Lid for a narrow electrical box in the wet trough of a mist fireplace. It also has to carry the lamps that light the mist. 600 a year.

From the middle of the box's top plane:
- Box 468 x 70 mm, with end flanges out to ±250 mm and 2.8 mm pilot holes at ±242.6 mm. Neighbouring boxes follow at 508 mm pitch.
- The rear wall has a cable grommet, its hole ending 10 mm below the top, and air slots that must stay open. Drips from above must miss both.
- Lamp board: 450 x 32 mm, up to 10 W, bare back, four 3.2 mm holes on its centre line at ±56 and ±168 mm. The middle of its back lies 58 mm forward and 88 mm up, tilted 15° forward.
- A heat shield's top edge, 75 mm forward and 67 mm up, needs 10 mm of air above it.

The lamps need a holder at a fixed angle and a heat sink, and the box needs a roof. One folded sheet does all three. I use 1.2 mm galvanised steel, laser cut and bent, which needs no coating here.

The lid is 500 mm long, with 4.5 mm holes for the two end screws. At the rear it reaches past the box wall and turns down 9 mm. That leaves a gap of about 3 mm to the wall, so drips fall clear while air still reaches the slots.

At the front the sheet rises 93 mm and folds forward into a visor 40 mm wide, sloping down at 15°. The board screws flat on it, into 2.3 mm pilot holes. Riser and visor offer about 0.12 m² of surface on both sides. At 10 W/m²K, 10 W warms that by about 8 K on average, and more at the board. The visor's front edge passes about 15 mm above the heat shield.

The model, in OpenSCAD:

```openscad
// Control lid. Shuts the box, sheds drips clear of its vents and grommet, and rises to a visor that aims and cools the lamps.

$fn = 96;

THIN = 1.2;
BOX = [468, 70, 45];
BOX_FLANGE = 16;
DRIP_W = 4;
DRIP_H = 9;
RISER_L = 456;
RISER_H = 93;
VISOR_W = 40;
VISOR_TILT = 15;
LED_PITCH = 28;
LAMP_W = 32;
LAMP_HOLES = [for (k = [0:3]) [4 * LED_PITCH * (k - 1.5), 0]];
M4_CLEAR = 4.5;
SMALL_PILOT = 2.3;

function lid_screws(length) = [for (s = [-1, 1]) [s * (length + BOX_FLANGE + THIN) / 2, 0]];

RISER_Y = -BOX[1] / 2 - 1.5 * THIN;

eaves = BOX[1] / 2 + DRIP_W;
half = THIN / 2;
miter = half * (1 + sin(VISOR_TILT)) / cos(VISOR_TILT);
tip_y = RISER_Y - VISOR_W * cos(VISOR_TILT);
tip_z = RISER_H - VISOR_W * sin(VISOR_TILT);
dy = half * sin(VISOR_TILT);
dz = half * cos(VISOR_TILT);

// corners of the bent sheet, as [y, z]
inner_bends = [[eaves - half, 0], [RISER_Y + half, THIN], [RISER_Y - half, RISER_H - miter]];
outer_bends = [[eaves + half, THIN], [RISER_Y - half, 0], [RISER_Y + half, RISER_H + miter]];

// outline of the sheet, as [corner, bend radius]
sheet = [
    [[eaves + half, -DRIP_H], 0],
    [outer_bends[0], 2 * THIN],
    [inner_bends[1], THIN],
    [outer_bends[2], 2 * THIN],
    [[tip_y - dy, tip_z + dz], 0],
    [[tip_y + dy, tip_z - dz], 0],
    [inner_bends[2], THIN],
    [outer_bends[1], 2 * THIN],
    [inner_bends[0], THIN],
    [[eaves - half, -DRIP_H], 0],
];

function unit(v) = v / norm(v);

// points of the arc of radius r that rounds corner p between its neighbours a and b
function arc(a, p, b, r) =
    let (
        u = unit(a - p),
        v = unit(b - p),
        corner = acos(u * v),
        sweep = 180 - corner,
        centre = p + unit(u + v) * r / sin(corner / 2),
        from = p + u * r / tan(corner / 2) - centre,
        to = p + v * r / tan(corner / 2) - centre,
        steps = ceil($fn * sweep / 360)
    )
    [for (i = [0:steps])
        centre + (from * sin(sweep * (1 - i / steps)) + to * sin(sweep * i / steps)) / sin(sweep)];

function rounded(corners) =
    let (n = len(corners))
    [for (i = [0:n - 1])
        let (p = corners[i][0], r = corners[i][1])
        each r == 0 ? [p] : arc(corners[(i + n - 1) % n][0], p, corners[(i + 1) % n][0], r)];

module lid() {
    rotate([90, 0, 90])
        linear_extrude(RISER_L, center = true)
            polygon(rounded(sheet));
}

module flange() {
    length = BOX[0] + 2 * BOX_FLANGE;
    width = BOX[1] - THIN;
    translate([-length / 2, THIN / 2 - width / 2, 0])
        cube([length, width, THIN]);
}

module screw_holes() {
    for (p = lid_screws(BOX[0]))
        translate(p)
            cylinder(d = M4_CLEAR, h = 4 * THIN, center = true);
}

module lamp_holes() {
    translate([0, RISER_Y, RISER_H])
        rotate([VISOR_TILT, 0, 0])
            translate([0, -VISOR_W + LAMP_W / 2 + 2, 0])
                for (p = LAMP_HOLES)
                    translate(p)
                        cylinder(d = SMALL_PILOT, h = 4 * THIN, center = true);
}

difference() {
    union() {
        lid();
        flange();
    }
    screw_holes();
    lamp_holes();
}
```
